This plate carries the tailstock of a welding rig across two slotted rails, each 80 mm wide, with centres 290 mm apart. M8 bolts go into the rails' outer slots, 165 mm to either side of the middle. A folded steel pedestal stands in the middle, 92 mm wide across the bed and 78 mm deep along it, and is joined to the plate for good. The centre pushes the pedestal away from the work with 750 N, 275 mm above the rails. The tailstock is shifted along the rails for each job, and at assembly its centre must be lined up sideways by a few millimetres. It stands in a workshop with spatter and dust; 200 are built a year.

The thrust tips the tailstock with 750 N x 0.275 m = 206 N·m, half to each rail. Between pedestal and rail the plate therefore twists. At 120 x 8 mm, 103 N·m gives about 40 MPa, and the centre moves back by about 1 mm. A 5 mm plate would move back four times as far, so stiffness sets the thickness.

S235 plate, cut by laser, needs no tools and welds to the pedestal. The plate is 380 mm long, which covers both rails. It reaches 8 mm in front of the pedestal and 34 mm behind it, because the thrust tips it backward. About its rear edge, each front bolt then holds roughly 1 kN.

The four bolt holes are slots of 9 x 25 mm across the bed. They let the whole tailstock shift 4 mm to either side, so that its centre can be lined up before the bolts are tightened.

The model, in CadQuery:

```python
"""Tailstock base, from the middle of the pedestal's front face at its foot: x points away from the work, y across the bed, and the plate's top is z = 0."""

import cadquery as cq

SLOT_PITCH = 40
RAIL_Y = 145
BOLT_Y = RAIL_Y + SLOT_PITCH / 2
TAIL_BASE_L = 380
TAIL_BASE_W = 120
TAIL_BASE_T = 8
TAIL_BASE_X = 52
TAIL_BOLT_X = 40
TAIL_SLOT = (9, 25)
TAIL_SLOT_Y = BOLT_Y - 4

base = (
    cq.Workplane("XY", origin=(TAIL_BASE_X, 0, 0))
    .rect(TAIL_BASE_W, TAIL_BASE_L)
    .extrude(-TAIL_BASE_T)
    .edges("|Z")
    .fillet(4)
    .faces(">Z")
    .workplane(origin=(TAIL_BASE_X, 0, 0))
    .rarray(2 * TAIL_BOLT_X, 2 * TAIL_SLOT_Y, 2, 2)
    .slot2D(TAIL_SLOT[1], TAIL_SLOT[0], 90)
    .cutThruAll()
)

result = base
```
